On the left of a robot's fork a panel has to hold the guide that centres incoming totes, and cover the sensor behind it. Lengths are from the fork's turning axis, x toward the closed end, and heights from the underside of its steel base plate. That plate has M4 threads at x = -190, 0 and 180, y = 257. A formed deck reaches out to y = 266. The guide's face stands at y = 232 from x = -90 forward and flares outward by 11° behind that. Its top tab lies at z = 136 and has M4 nuts at (-68, 252) and (175, 252). A skewed tote pushes sideways with up to 150 N at z = 125 before it slides on the plate. Hands reach in here. The fork turns, so nothing may stand further than 355 mm from its axis. Quantity: 200 a year.

The panel turns with the fork, so it should be light: sheet in 5052-H32, 3 mm thick, which bends without cracking, laser-cut and powder coated.

A foot goes under the base plate and is screwed up into it. The wall rises at y = 269 to 272, 3 mm outside the deck, so that the foot's bend, of 3 mm inside radius, begins at the base plate's edge (y = 266) and not under it. A top flange at z = 139 runs inward over the guide's tab. The flange is cut along the guide's flare. At the closed end the sheet turns inward and shuts the space behind the guide.

A tote's push bends the wall at its foot: 150 N x 125 mm over 435 mm of 2 mm sheet would give about 65 MPa, a third of the yield strength. But the foot hangs on its screws, and each works only some 50 mm of the sheet round it: with three screws, over 150 mm, the stress would be about 190 MPa, all of the yield strength, and more where a tote's corner pushes near one end. So the foot has seven screws. They work about 350 mm, which at 2 mm would bear an even push at about 80 MPa. A corner that pushes at x = -200 loads them unevenly: the stiff top flange spreads the moment in a straight line along the foot, and the last screw takes 1/7 + 197 x 187 / 106,500, or 49%. That is 9,200 N mm on 50 mm of sheet, about 275 MPa at 2 mm and still past yield. So the sheet is 3 mm thick, which brings it to about 120 MPa, and an even push to about 36 MPa.

The base plate has threads for three of the foot's screws. Its designer is asked for four more, M4 at x = -127, -63, 60 and 120, y = 257.

The wall's rear edge lies farthest out, 353 mm from the axis.

Edges are broken by 0.3 mm for the hands. The blank is too long to tumble, so it is brushed by hand before bending.

CAD program (FreeCAD, mm):

```python
"""Left side panel."""

import math
import FreeCAD as App
import Part
from FreeCAD import Vector

CLEARANCE = {3: 3.4, 4: 4.5, 5: 5.5, 6: 6.6, 8: 9, 10: 11, 12: 13.5, 14: 15.5, 16: 17.5}
EDGE_BREAK = 0.3  # on cut edges that a hand meets
SEAM = 1
GUIDE_X, GUIDE_Y, GUIDE_TOP, GUIDE_T = (-225, 216), (232, 272), 139, 3  # the limits of this panel, and its sheet
FLARE_X, FLARE_ANGLE = -90, 11
GUIDE_TOP_SCREWS = [(-68, 252), (175, 252)]
GUIDE_FOOT_SCREWS = [(x, 257) for x in (-190, -127, -63, 0, 60, 120, 180)]  # each works some 50 mm of the foot
GUIDE_FOOT_Y = 246


def tan(degrees):
    return math.tan(math.radians(degrees))


def rounded(corners):
    """A face through corners (point, radius); those with a radius are square."""
    points = [p for p, _ in corners]
    runs = []
    for i, (p, radius) in enumerate(corners):
        before = (points[i - 1] - p).normalize()
        after = (points[(i + 1) % len(points)] - p).normalize()
        middle = p + (before + after) * (radius * (1 - math.sqrt(0.5)))
        runs.append((p + before * radius, middle, p + after * radius))
    edges = []
    for i, (start, middle, end) in enumerate(runs):
        if corners[i][1]:
            edges.append(Part.Arc(start, middle, end).toShape())
        edges.append(Part.LineSegment(end, runs[(i + 1) % len(runs)][0]).toShape())
    return Part.Face(Part.Wire(edges))


edge = EDGE_BREAK

(rear, front), (inner, outer), t = GUIDE_X, GUIDE_Y, GUIDE_T
flat = 2 * t
mouth = (rear, inner + (FLARE_X - rear) * tan(FLARE_ANGLE))
knee = (FLARE_X, inner)

# The front end, bent round the corner and lapped along the side
height = GUIDE_TOP - flat - t
end = rounded([
    (Vector(front, inner + SEAM, t), 0),
    (Vector(front, outer, t), 2 * t),
    (Vector(0, outer, t), 0),
    (Vector(0, outer - t, t), 0),
    (Vector(front - t, outer - t, t), t),
    (Vector(front - t, inner + SEAM, t), 0),
]).extrude(Vector(0, 0, height))
# All edges but those across the sheet and the lines where the bend begins
cut_edges = [
    e for e in end.Edges
    if abs(e.Length - t) > 1e-3
    and (abs(e.Length - height) > 1e-3 or e.CenterOfMass.x < 1 or e.CenterOfMass.y < inner + SEAM + 1)
]
end = end.makeChamfer(edge, cut_edges)

# The side, with its foot and its top flange
length = front - flat - rear
side = rounded([
    (Vector(rear, GUIDE_FOOT_Y, -t), 0),
    (Vector(rear, outer, -t), 2 * t),
    (Vector(rear, outer, GUIDE_TOP), 2 * t),
    (Vector(rear, inner, GUIDE_TOP), 0),
    (Vector(rear, inner, GUIDE_TOP - t), 0),
    (Vector(rear, outer - t, GUIDE_TOP - t), t),
    (Vector(rear, outer - t, 0), t),
    (Vector(rear, GUIDE_FOOT_Y, 0), 0),
]).extrude(Vector(length, 0, 0))
flare = rounded([(Vector(x, y, GUIDE_TOP - t), 0) for x, y in (mouth, (rear, inner), knee)])
side = side.cut(flare.extrude(Vector(0, 0, t)))
cut_edges = [
    e for e in side.Edges
    if abs(e.Length - t) > 1e-3
    and (abs(e.Length - length) > 1e-3 or e.CenterOfMass.y < GUIDE_FOOT_Y + 1)
]
side = side.makeChamfer(edge, cut_edges)

side = side.fuse(end).removeSplitter()
screws = [Vector(x, y, GUIDE_TOP - t) for x, y in GUIDE_TOP_SCREWS] + [Vector(x, y, -t) for x, y in GUIDE_FOOT_SCREWS]
side = side.cut([Part.makeCylinder(CLEARANCE[4] / 2, t, p) for p in screws])

result = side
Part.show(result)
```
